- Job: store 10 L of water, buffer or reagent below its neck and feed a tap near its base by gravity alone.
- Datum: the bench, and the bottle's vertical axis.
- Top: takes a ground stopper, 60 mm at the rim, tapering 1:10 over 46 mm.
- Side: takes a tap's ground cone, 29.2 mm at the outlet's mouth, tapering 1:10 over 32 mm, axis horizontal. The tap hangs 28.5 mm below that axis and must clear the bench by 5 mm. It stops drawing 3 mm below the axis; at most 1 L may stay behind.
- A clip of 1.5 mm wire straddles a 34 mm tube behind the outlet's mouth. It hooks there, 7 mm back, and pulls outward with 11 N, more when tugged. A hand may press 100 N on the tap's handle, 48 mm outside the mouth, or 50 N on its spout, 79 mm outside.
- Room: 260 mm wide, 440 mm high. Mass: up to 3.2 kg.
- Steam at 121 °C; stands on a 10 degree slope.
- 2,000 a year.

Repeated steam cycles call for borosilicate 3.3, and 2,000 a year pays for a split mould. The body is blown, the outlet socket fused on, the whole annealed, and both seats ground.

- **Body:** 232 mm across and 398 mm high, it holds about 11.1 L below the neck. The 4.5 mm wall keeps the shell near 2.9 kg. The 45 mm heel radius lets the glass spread evenly.
- **Outlet:** its axis is 33.5 mm up, the lowest that gives the tap its 5 mm. About 0.7 L stays behind.
- **Bead:** 40 mm across on the 34 mm tube, so the wire hooks behind a 3 mm step. Its back is nearly square, so that a tug does not wedge the clip off.
- **Seal:** rounded 4 mm outside and 2 mm inside. Here 100 N on the tap's handle bends the tube the most, with 100 × 83 / 2,320 = 3.6 MPa; borosilicate 3.3 is allowed 7 MPa. The 4.5 mm wall around the seal bends more. Taken as flat, it carries 8,300 / (2π × 21) = 63 N·mm per mm at the seal's edge, 21 mm from the outlet's axis, which makes 6 × 63 / 4.5² = 19 MPa. Its curve relieves this by an amount not worked out, so the wall as drawn is not shown to bear the press on the handle. It must be built up to 7.5 mm around the outlet, where even a flat wall would see 6 × 63 / 7.5² = 6.7 MPa.
- **Socket:** it steps back 0.5 mm beyond its ground length, so that no ridge wears in.

CAD program (CadQuery, mm):

```python
"""Bottle."""

import math

import cadquery as cq

TAPER = 0.1  # ISO 383: 1 in 10 on the diameter; the stopper's and the stopcock's cones sit home in their sockets
RELIEF = 0.5  # past their ground length the outlet's socket and cone step back, so that they wear no ridge
LEAD = 0.5  # chamfer at the mouth of each seat
HEIGHT, BODY_R, BASE_R = 398, 116, 113.5
WALL = 4.5  # the shoulder thickens toward the neck, as blown
HEEL_R, SHOULDER_Z, SHOULDER_R = 45, 269, 24
PUNT, PUNT_R, FOOT_R = 5, 35, 62  # the base is domed inside its standing ring
NECK_Z, NECK_R, NECK_TOP_R = 354, 32, 33.5
LIP_R, LIP_H = 38, 10
NECK_D, NECK_L = 60, 46  # NS 60/46 socket and stopper
OUTLET_Z, OUTLET_X, OUTLET_ROOT = 33.5, 148, 90
OUTLET_R, BEAD_R, BEAD_L, SEAL_R = 17, 20, 7, 4
BEAD_DRAFT, BEAD_EDGE = 0.4, 0.8  # the bead's back is nearly square, for the clip to hook behind
THROAT_R = 2  # fire-polished edge where the outlet leaves the room
JOINT_D, JOINT_L = 29.2, 32  # NS 29/32 socket and cone
WIRE = 1.5


def taper_r(d, z):
    """Radius of a ground cone or socket at z from where it measures d; it widens with z."""
    return (d + TAPER * z) / 2


def mouth(r, z):
    """The end of a bore's profile: a chamfered mouth of radius r at z."""
    return [(r - TAPER * LEAD / 2, z - LEAD), (r + LEAD + 1, z + 1), (0, z + 1)]


def turned(profile, plane=cq.Plane.named("YZ")):
    """A half section through (r, z) or (r, z, corner radius), revolved about the plane's y axis, that z runs along."""
    points = [point[:2] for point in profile]
    section = cq.Sketch().polygon([*points, points[0]])
    for r, z, radius in (point for point in profile if len(point) == 3):
        section = section.vertices(cq.selectors.NearestToPointSelector((r, z, 0))).fillet(radius).reset()
    return cq.Workplane(plane).placeSketch(section).revolve(360, (0, 0, 0), (0, 1, 0))


def bottle_profiles():
    """Outside and room of the bottle."""
    lip_z, throat = HEIGHT - LIP_H, -NECK_L - 3
    outer = [(0, PUNT), (PUNT_R, PUNT, 60), (FOOT_R, 0, 40), (BASE_R, 0, HEEL_R), (BODY_R, SHOULDER_Z, SHOULDER_R),
             (NECK_R, NECK_Z, 8), (NECK_TOP_R, lip_z - 1, 2), (LIP_R, lip_z + 1, 2.5), (LIP_R, HEIGHT, 3), (0, HEIGHT)]
    room = [(0, PUNT + WALL), (PUNT_R, PUNT + WALL, 60), (FOOT_R, WALL, 40), (BASE_R - WALL, WALL, HEEL_R - WALL),
            (BODY_R - WALL, SHOULDER_Z - 2, SHOULDER_R - WALL), (taper_r(NECK_D, throat), HEIGHT + throat, 6),
            *mouth(NECK_D / 2, HEIGHT)]
    return outer, room


def outlet_profiles():
    """Outside and bore of the outlet socket, from the bottle's axis."""
    bead_x, seat_x, seat_r, start = OUTLET_X - BEAD_L, OUTLET_X - JOINT_L, taper_r(JOINT_D, -JOINT_L), OUTLET_ROOT - 1
    outer = [(0, OUTLET_ROOT), (OUTLET_R, OUTLET_ROOT), (OUTLET_R, bead_x - BEAD_DRAFT, WIRE / 2), (BEAD_R, bead_x, BEAD_EDGE),
             (BEAD_R, OUTLET_X, 2), (0, OUTLET_X)]
    bore = [(0, start), (seat_r + RELIEF, start), (seat_r + RELIEF, seat_x - 1.5, 2), (seat_r, seat_x),
            *mouth(JOINT_D / 2, OUTLET_X)]
    return outer, bore


def in_outlet(edge):
    """Whether an edge starts within the outlet's wall, seen along the outlet."""
    start = edge.startPoint()
    return math.hypot(start.y, start.z - OUTLET_Z) < OUTLET_R - 1


outer, room = bottle_profiles()
socket, bore = outlet_profiles()
outlet = cq.Plane(origin=(0, 0, OUTLET_Z), xDir=(0, 1, 0), normal=(0, 0, -1))
bottle = (
    turned(outer)
    .union(turned(socket, outlet))
    .edges("%BSPLINE")
    .fillet(SEAL_R)  # where the socket is fused on
    .cut(turned(room))
    .cut(turned(bore, outlet))
)
bottle = bottle.edges("%BSPLINE").filter(in_outlet).fillet(THROAT_R)

result = bottle
```
